This piece closes the hollow outer side of a handle arm on a pool robot and holds the head of its pivot bolt.

- Datum: the pivot's axis, at the faces of the arm's screw posts. x runs along the arm, z outward.
- Opening in the arm: round-ended, 187 mm between end centres, 39.4 mm wide at z = 7 and wider outward. Its rim is bowed to a radius of 1,100 mm, highest at x = 98, z = 16.1, with a slight ridge along the middle.
- Posts: four, at x = 28 and 103, y = ±12. Screws of 2.9 mm come through them from inside.
- Pivot: a steel sleeve ends at z = 5.2. On it lie a washer, 15 x 1 mm, and the head of an M5 bolt, 8 mm across flats and 3.5 mm high. The sleeve goes in after the cover; till then the washer lies on the arm's boss round it, 12.3 mm across and level with it.
- The bolt goes in last, from outside. Its nut is tightened from the other end with one spanner.
- The arm carries the lifting load.
- Water must drain out. At rest the arm lies on edge, either edge down, with its grip end 10.5° lower. Sun and chlorine.
- 40,000 a year.

The bolt's head must be reachable from outside and yet can't be held there with a second spanner. So the cover has an open hexagonal pocket over the sleeve, 8.2 mm across flats at its foot and 8.6 mm at the surface. The bolt drops in and can't turn, and its head ends about 2 mm under the surface. A round recess below the pocket, 15.4 mm across, keeps the washer in place before the bolt arrives. Bolt, washer and sleeve clamp steel on steel, so the plastic doesn't creep under the load. Left solid, the plastic round the pocket would be 5 mm thick, about twice the skin, and would sink at the surface. So a groove 1.2 mm wide runs from the roof of the recess, along its rim, up to the underside of the skin. It leaves a wall of 1.7 to 2.4 mm round the bolt's head.

The rest is a 2.6 mm skin of ASA, chosen for the sun. It follows the arm's bow and ridge and leaves about 0.2 mm or more at each side.

Four bosses reach down to the posts. Their pilot holes are blind, so no screw shows outside. A 3.4 mm hole near the grip end lets water out, but only down to the arm's midline. With the arm at rest, water would stand about 15 mm deep below it and could only seep through the gap at the rim. So each edge has a half-round notch, 6 mm wide and 3 mm deep, at x = 191, where the arm is lowest at rest; the hole then lets the air in. Everything draws in one direction, without slides.

The grip end has no screws. From those at x = 103 the skin runs on for 104 mm, and with nothing under it a finger's 5 N at its end would push it in by about 11 mm. So a cross rib at x = 187, 20 mm wide and 1.6 mm thick at its root, ends 0.2 mm above the arm's floor, which lies there at z = -19.4. With it the end gives by about 0.6 mm. The rib thins to 1 mm at its foot, so that it draws, and passes between the heads of the two screws that hold the grip, at x = 178 and 196.

The model, in CadQuery:

```python
"""Arm cover. Here the faces of the arm's posts lie at z = 16, so every z is 16 mm more than in the brief."""

import math
import cadquery as cq

WALL = 2.6  # large mouldings
DRAFT = 1.0
LEAST_DRAFT = 0.6  # bores, ribs and deep walls
PILOT = {2.9: 2.3, 3.5: 2.8, 4.2: 3.3}  # cored holes for tapping screws
ARM_L = 187
ARM_R = 22.5
ARM_H = 32.5
ARM_BOW = 1100
ARM_CREST = 98
ARM_RIDGE = 1.8
ARM_SCREWS = [(x, y) for x in (28, 103) for y in (-12, 12)]
COLLAR_H, ARM_SCREW_SEAT = 6, 16
SLIDER_PLAY = 0.15
SLIDER_SUNK = 1.2
SPACER_L = 40
SLIDER_L = 13.7
HEAD_WASHER_D = 15
HEAD_WASHER_T = 1
SPACER_FROM = SLIDER_SUNK - COLLAR_H - SLIDER_L - 2 * SLIDER_PLAY
SPACER_TO = SPACER_FROM + SPACER_L


def lean(height, degrees=DRAFT):
    return abs(height) * math.tan(math.radians(degrees))


def boss(x, y, z0, z1, d, draft=DRAFT, mouth=0, long=0):
    """A drafted round boss or core pin, d across at z0, that narrows toward z1. mouth: a lead-in at z0; long: drawn out along x."""
    end = d - 2 * lean(z1 - z0, draft)
    if long:
        pin = (
            cq.Workplane("XY", origin=(0, 0, z0))
            .slot2D(long + d, d)
            .workplane(offset=z1 - z0)
            .slot2D(long + end, end)
            .loft(ruled=True)
        )
    else:
        way = math.copysign(1, z1 - z0)
        steps = [(z0, d + 2 * mouth), (z0 + way * mouth, d)] if mouth else [(z0, d)]
        steps.append((z1, end))
        pin = (
            cq.Workplane("XZ")
            .polyline([(0, z0), *[(across / 2, z) for z, across in steps], (0, z1)])
            .close()
            .revolve(360, (0, 0), (0, 1))
        )
    return pin.translate((x, y, 0))


def under_bow(crest, ridge, half=30):
    """All that lies under a face bowed along an arm, with a ridge down its middle."""
    centre = crest - ARM_BOW
    edge = crest - ridge * half / ARM_R
    return (
        cq.Workplane("YZ", origin=(ARM_CREST, 0, 0))
        .polyline([(-half, -2 * half), (half, -2 * half), (half, edge), (0, crest), (-half, edge)])
        .close()
        .revolve(20, (0, centre), (1, centre))
        .rotate((ARM_CREST, 0, centre), (ARM_CREST, 1, centre), -10)
    )


hollow = (
    under_bow(ARM_H - WALL, ARM_RIDGE)
    .cut(boss(0, 0, ARM_H, SPACER_TO, HEAD_WASHER_D + 3.6).cut(boss(0, 0, SPACER_TO, ARM_H, HEAD_WASHER_D + 0.4)))  # keeps the washer in
    .cut(boss(0, 0, ARM_H, SPACER_TO + HEAD_WASHER_T + 0.2, HEAD_WASHER_D - 1.7))  # wall of the pocket; the groove round it keeps the surface from sinking
)
for x, y in ARM_SCREWS:
    hollow = hollow.cut(boss(x, y, ARM_H, ARM_SCREW_SEAT, 6.4))

cover = (
    boss(ARM_L / 2, 0, ARM_SCREW_SEAT, ARM_H + 1, 2 * (ARM_R - WALL - 0.25), long=ARM_L)
    .intersect(under_bow(ARM_H, ARM_RIDGE))
    .cut(hollow)
)

over_corners = 2 / math.cos(math.pi / 6)
pocket = (  # pocket for the head of an M5 bolt
    cq.Workplane("XY", origin=(0, 0, SPACER_TO))
    .polygon(6, 4.05 * over_corners)
    .workplane(offset=ARM_H - SPACER_TO)
    .polygon(6, (4.05 + lean(ARM_H - SPACER_TO, 2)) * over_corners)
    .loft(ruled=True)
)
cover = cover.cut(pocket)

rib = (  # cross rib, rests on the arm's floor when the grip end is pressed
    boss(0, 0, ARM_H - 5.5, WALL - COLLAR_H + 0.2, 1.6, LEAST_DRAFT, long=18.4)
    .rotate((0, 0, 0), (0, 0, 1), 90)
    .translate((ARM_L, 0, 0))
)
cover = cover.union(rib)

cover = cover.cut(boss(ARM_L + ARM_R - 7, 0, ARM_H, 10, 3.6))  # lets out the water that stands above it, then lets the air in
for y in (-19, 19):  # notches let out the rest, whichever edge is down
    cover = cover.cut(boss(ARM_L + 4, y, ARM_H, 10, 6.2))
for x, y in ARM_SCREWS:
    top = ARM_H - WALL - 0.6 - (x - ARM_CREST) ** 2 / (2 * ARM_BOW)
    cover = cover.cut(boss(x, y, ARM_SCREW_SEAT, top, PILOT[2.9], LEAST_DRAFT, mouth=0.4))

result = cover
```
